A servo motor's encoder sits on the back of its rear shield and needs a closed, splash-proof cover that also lets the feedback cable out at the top. Datum: the joint plane with the shield, on the shaft axis.

- Shield: 60 mm square outline with corners hollowed to 5 mm radius about the motor's mounting screws (70 mm circle), which need key access. Round spigot 53.98 mm, 3 mm long, with an O-ring. Four M3 threads on radius 31 at 60°, 150°, 240° and 330°, counted anticlockwise from the right as seen from the motor's front.
- Encoder: reaches 21.8 mm back and 23.4 mm from the axis; an earth screw's washer beside it reaches 24 mm from the axis. Eight thin cores loop behind the encoder and need about 10 mm.
- Cable: 6.5 mm, leaving upward 6.5 mm behind the joint. A clamp plate, 11.6 × 21 mm, has two M2.5 screws 15 mm apart across the shaft, reaching 4.8 mm into the cover. Under it sit a 9 mm rubber sleeve 3 mm long and an 8.5 mm ferrule 2 mm long.
- Pull on the cable: 60 N.
- Free room: 52 mm back, 15 mm above the top.
- Yearly need: 30,000.

A deep closed cup with a threaded outlet, 30,000 times a year, suits die casting in A380. It is 35 mm long with a 2.5 mm end wall, which leaves 10.7 mm behind the encoder for the cores.

The die opens along the shaft. The outlet boss therefore runs forward to the rim and widens that way, so it leaves the die without a slide.

The boss rises 3.3 mm. That gives about 7 mm of metal over the hollow: enough for a 9 mm counterbore 5 mm deep, holding sleeve and ferrule, with 1.3 mm of floor left at the thinnest place. The M2.5 holes are drilled 6.3 mm deep and stay blind, so they cannot leak.

The rim is bored to 54 mm for the spigot. All four M3 holes lie outside this bore and need no seals. Their heads sit in rear notches 4.5 mm deep, open to the side.

The model, in CadQuery:

```python
"""Encoder cover. Its origin lies in the joint plane, on the shaft axis; z points forward to the shield, so the cover lies at negative z, and y is up."""

import math
import cadquery as cq

FRAME = 60
HALF = FRAME / 2
BOLT_CIRCLE = 70
RELIEF_R = 5  # corner relief, round about each mounting screw
RIB = BOLT_CIRCLE / 2 * math.cos(math.radians(45)) - RELIEF_R
RIB_R = 2.5
SCREW_R = 31  # radius of the cover's screws
COVER_SCREWS = 60
NOTCH_R = 3.25
M3_CLEAR = 3.4
M25 = 2.5
M25_CORE = 2.05
DRAFT_OUT = 2
LEAD_IN = 0.4
STOCK = 0.5
STATOR_D = 54
COVER_L, COVER_NOTCH, COVER_EDGE, COVER_DRAFT = 35, 4.5, 0.8, 0.8
COVER_END, COVER_ROOM_DRAFT, COVER_SEAT_L = 2.5, 1.5, 3.3
OUTLET_L, OUTLET_W, OUTLET_H, OUTLET_AT, OUTLET_SCREWS = 11.6, 21, 3.3, -6.5, 15
OUTLET_FRONT_R, OUTLET_REAR_R, OUTLET_FLARE = 0.8, 5.5, 10
PLATE_TAP = 5.5
PLATE_DRILL = 6.3
SLEEVE_D = 9
SLEEVE_L = 3
OUTLET_HOLE = 7
FERRULE_L = 2


def polar(r, angle):
    return r * math.cos(math.radians(angle)), r * math.sin(math.radians(angle))


def slope(angle):
    return math.tan(math.radians(angle))


def level(z):
    return cq.Workplane("XY", origin=(0, 0, z))


def turned(points):
    """The solid that a closed outline of (radius, z) sweeps about z."""
    return cq.Workplane("XZ").polyline(points).close().revolve(360, (0, 0, 0), (0, 1, 0))


def body_section():
    """The 60 mm square with its four corner reliefs."""
    points = [
        (HALF, -RIB), (HALF, RIB), (RIB, RIB),
        (RIB, HALF), (-RIB, HALF), (-RIB, RIB),
        (-HALF, RIB), (-HALF, -RIB), (-RIB, -RIB),
        (-RIB, -HALF), (RIB, -HALF), (RIB, -RIB),
    ]
    return (
        cq.Sketch()
        .polygon(points + points[:1])
        .vertices("not (>X or <X or >Y or <Y)")
        .fillet(RELIEF_R)
        .reset()
        .vertices(">X or <X or >Y or <Y")
        .fillet(RIB_R)
        .reset()
    )


def cover_room():
    """The hollow of the cover, as cast."""
    return (
        level(STOCK)
        .circle(STATOR_D / 2 - STOCK)
        .extrude(-(COVER_L + STOCK - COVER_END), taper=COVER_ROOM_DRAFT)
        .faces("<Z")
        .edges()
        .fillet(COVER_END)
    )


def cover_seat_outline():
    """Seat for the rear shield's spigot and O-ring. All screw holes lie outside it."""
    r = STATOR_D / 2
    return [(r + LEAD_IN, 0), (r, -LEAD_IN), (r, -COVER_SEAT_L)]


def outlet_section(front=OUTLET_L / 2, draft=0):
    """The feedback outlet seen from above, about its cable: square in front, well rounded behind."""
    rear, side = -OUTLET_L / 2, OUTLET_W / 2
    wide = side + (front - rear) * slope(draft)
    return (
        cq.Sketch()
        .polygon([(rear, -side), (front, -wide), (front, wide), (rear, side), (rear, -side)])
        .vertices("<X")
        .fillet(OUTLET_REAR_R)
        .reset()
        .vertices(">X")
        .fillet(OUTLET_FRONT_R)
        .reset()
    )


def cover_casting():
    """Die casting, parted at its rim, with stock on the rim, in the seat and on top of the outlet boss."""
    body = (
        level(STOCK)
        .placeSketch(body_section())
        .extrude(-(COVER_L + STOCK), taper=COVER_DRAFT)
        .faces("<Z")
        .edges()
        .fillet(COVER_EDGE)
    )
    boss = (
        cq.Workplane("ZX", origin=(0, HALF + OUTLET_H + STOCK, OUTLET_AT))
        .placeSketch(outlet_section(-OUTLET_AT + STOCK + 1, DRAFT_OUT))
        .extrude(-(OUTLET_H + STOCK + 1), taper=-OUTLET_FLARE)
    )
    behind_rim = level(STOCK).rect(2 * FRAME, 2 * FRAME).extrude(-FRAME)
    casting = body.union(boss).intersect(behind_rim)

    x, y = polar(SCREW_R, COVER_SCREWS)
    notch = (
        cq.Workplane("XY", origin=(x + NOTCH_R + 0.15, y + NOTCH_R + 0.15, COVER_NOTCH - COVER_L))
        .placeSketch(cq.Sketch().rect(4 * NOTCH_R, 4 * NOTCH_R).vertices().fillet(NOTCH_R - 0.15).reset())
        .extrude(-COVER_NOTCH, taper=-4)
    )
    for angle in (0, 90, 180, 270):
        casting = casting.cut(notch.rotate((0, 0, 0), (0, 0, 1), angle))
    return casting.cut(cover_room())


top = cq.Workplane("ZX", origin=(0, HALF + OUTLET_H, 0))
machined = level(0).rect(2 * FRAME, 2 * (HALF + OUTLET_H)).extrude(-FRAME)

result = (
    cover_casting()
    .intersect(machined)
    .cut(turned([(0, 0), *cover_seat_outline(), (0, -COVER_SEAT_L)]))
    .copyWorkplane(level(0))
    .polarArray(SCREW_R, COVER_SCREWS, 360, 4)
    .hole(M3_CLEAR)
    .copyWorkplane(top)
    .pushPoints([(OUTLET_AT, 0)])
    .cboreHole(OUTLET_HOLE, SLEEVE_D, SLEEVE_L + FERRULE_L, depth=HALF / 2)
    .copyWorkplane(top)
    .pushPoints([(OUTLET_AT, -OUTLET_SCREWS / 2), (OUTLET_AT, OUTLET_SCREWS / 2)])
    .cboreHole(M25_CORE, M25, PLATE_TAP, depth=PLATE_DRILL)
)
```
